This panel closes the middle of the rear wall of a plasma cutting cell. Heights are from the floor, widths from the panel's middle.

- Neighbouring panels end 460 mm to each side. Their edge flanges have M8 bolt holes at heights of 700, 950, 1,770 and 2,590 mm, 25 mm behind the outer face.
- A roof tube lies on top at 2,740 mm, with M8 threads 200 mm to each side, also 25 mm behind the face.
- Below 620 mm the wall stays open for a scrap conveyor.
- Bolts are reached from inside only.
- Sparks and fume inside; slight suction; people may lean on it outside.
- 12 a year.

A flat sheet of this size would drum and bend, so all four edges are folded in to make a tray 920 mm wide, 2,120 mm high and 40 mm deep. Those flanges stiffen the sheet and also carry every bolt, which leaves the outer face free of fasteners.

DC01 sheet 2 mm thick folds well on the brake and stops sparks. The inside bend radius is 2.5 mm. Each flange stops short of the corners, so the four bends don't run into each other and no corner needs welding.

The side flanges have four holes each, at the neighbours' heights. The top flange has two for the roof tube, and the bottom flange repeats that pair. All are 10 mm for M8 bolts. The extra millimetre each way takes up the errors of several bent panels in a row.

The model, in CadQuery:

```python
"""Rear panel, drawn lying on its outer face, z = 0. y runs up the wall from the panel's lower edge, which is 620 above the floor."""

import cadquery as cq

CLEAR = {3: 3.4, 4: 4.5, 5: 5.5, 6: 6.6, 8: 9, 10: 11, 12: 13.5, 16: 17.5}  # clearance holes, ISO 273 medium
CELL_X, CELL_Y, WALL_TOP = 1280, 1570, 2740
POST = 100
PANEL_BEND = 2.5
PANEL_T = 2
PANEL_DEPTH = 40
PANEL_BOLT = 25
REAR_PORT_TOP = 620
PORT = 750
PANEL_W = CELL_Y - POST - PORT
REAR_PORT = CELL_X - POST - PANEL_W
KICK_BOLTS = (150, 700)
WALL_BOLTS = (950, 1770, 2590)
END_BOLTS = (-200, 200)


def channel(w, length, depth, t=PANEL_T):
    """A channel of bent sheet along y: its face on z = 0, w wide, with a flange up on either side."""
    inner = (
        cq.Workplane("XY", origin=(0, 0, t))
        .box(w - 2 * t, length, depth, centered=(True, True, False))
        .edges("|Y and <Z")
        .fillet(PANEL_BEND)
    )
    return (
        cq.Workplane("XY")
        .box(w, length, depth, centered=(True, True, False))
        .edges("|Y and <Z")
        .fillet(PANEL_BEND + t)
        .cut(inner)
    )


def pan(w, h, depth, t=PANEL_T):
    """A tray of sheet: its face on z = 0, w wide about x = 0 and h long from y = 0, with flanges up on all sides."""
    notch = PANEL_BEND + 2 * t  # the flanges stop short of the corners
    sides = channel(w, h - 2 * notch, depth, t)
    ends = channel(h, w - 2 * notch, depth, t).rotate((0, 0, 0), (0, 0, 1), 90)
    return sides.union(ends).translate((0, h / 2, 0))


w = 2 * REAR_PORT
z0 = REAR_PORT_TOP
z1 = WALL_TOP
heights = KICK_BOLTS + WALL_BOLTS

side_holes = (
    cq.Workplane("YZ")
    .pushPoints([(z - z0, PANEL_BOLT) for z in heights if z0 < z < z1])
    .circle((CLEAR[8] + 1) / 2)
    .extrude(w / 2, both=True)
)
end_holes = (
    cq.Workplane("XZ")
    .pushPoints([(x, PANEL_BOLT) for x in END_BOLTS])
    .circle((CLEAR[8] + 1) / 2)
    .extrude(-(z1 - z0))
)

result = pan(w, z1 - z0, PANEL_DEPTH).cut(side_holes).cut(end_holes)
```
